On a small quadcopter each rotor head swivels on a hollow shaft. This housing holds the shaft's two bearings and plugs into the airframe. Distances count from its inner end.

- Bearings: 12 × 21 × 5 mm, at 0 to 5 and 37.5 to 42.5 mm, each fitted from its own end. They must line up and take thrust along the shaft in both directions.
- Airframe: a slit plastic socket for a 25 mm round, 14.5 mm deep. An M2.5 screw enters from each side, 9.5 mm from the inner end, and pulls the socket's jaws against the housing.
- Shaft: 12 mm, turning between the bearings. It holds them from outside, by a shoulder at 42.5 mm and a circlip at 0 mm.
- Load: 10 N across the axis, 101 mm from the inner end.
- As light as is sensible; used outdoors in dry weather.

With the load at 101 mm the outer bearing carries 10 × 98.5/37.5 = 26 N and the inner one 16 N. Strength is easy; alignment and weight decide the shape.

I turn it from 6061 bar, 25 mm outside and 42.5 mm long. Both seats are 20.99 mm, a light press on the 21 mm rings, and each ends at a shoulder, so that the two bearings push inward against the housing.

Between them I bore it out to 22.5 mm. The 1.25 mm wall left there sees 670 N mm at the socket's mouth, about 1.3 MPa. A thicker land, 8 mm long with a 16 mm bore, stays under the side screws. It gives each M2.5 thread 4.5 mm of metal, ten turns. The outside is black anodised.

CAD program (FreeCAD, mm):

```python
"""Neck. Bearing housing of a swivel; z = 0 is the inner end, in the airframe's socket."""

import FreeCAD as App
import Part
from FreeCAD import Vector

LEAD_IN = 0.5
TUBE_D = 25
TEE_END = 58.5
SOCKET_SCREW = 5  # from a socket's mouth
NECK_START, NECK_L = 44, 42.5
BEARING_W = 5
NECK_SEAT, NECK_RELIEF, NECK_BORE, NECK_LAND = 20.99, 19.5, 16, 8  # the seat is 21 M7
NECK_HOLLOW, NECK_LIP = 22.5, 3
NECK_SCREW_Z = TEE_END - SOCKET_SCREW - NECK_START


def half_section(*points):
    """The face to revolve about z, from (radius, z) points."""
    corners = [Vector(x, 0, z) for x, z in points]
    return Part.Face(Part.makePolygon(corners + corners[:1]))


r, seat, relief, hollow, bore, c = TUBE_D / 2, NECK_SEAT / 2, NECK_RELIEF / 2, NECK_HOLLOW / 2, NECK_BORE / 2, LEAD_IN
land_low, land_top, far = NECK_SCREW_Z - NECK_LAND / 2, NECK_SCREW_Z + NECK_LAND / 2, NECK_L - BEARING_W
neck = half_section((seat + c, 0), (r - c, 0), (r, c), (r, NECK_L - c), (r - c, NECK_L), (seat + c, NECK_L), (seat, NECK_L - c),
                    (seat, far), (relief, far), (relief, far - NECK_LIP), (hollow, far - NECK_LIP), (hollow, land_top),
                    (bore, land_top), (bore, land_low), (relief, land_low), (relief, BEARING_W), (seat, BEARING_W), (seat, c)
                    ).revolve(Vector(0, 0, 0), Vector(0, 0, 1), 360)
neck = neck.cut(Part.makeCylinder(2.5 / 2, 2 * TUBE_D, Vector(-TUBE_D, 0, NECK_SCREW_Z), Vector(1, 0, 0)))  # M2.5 in both walls

result = neck
Part.show(result)
```
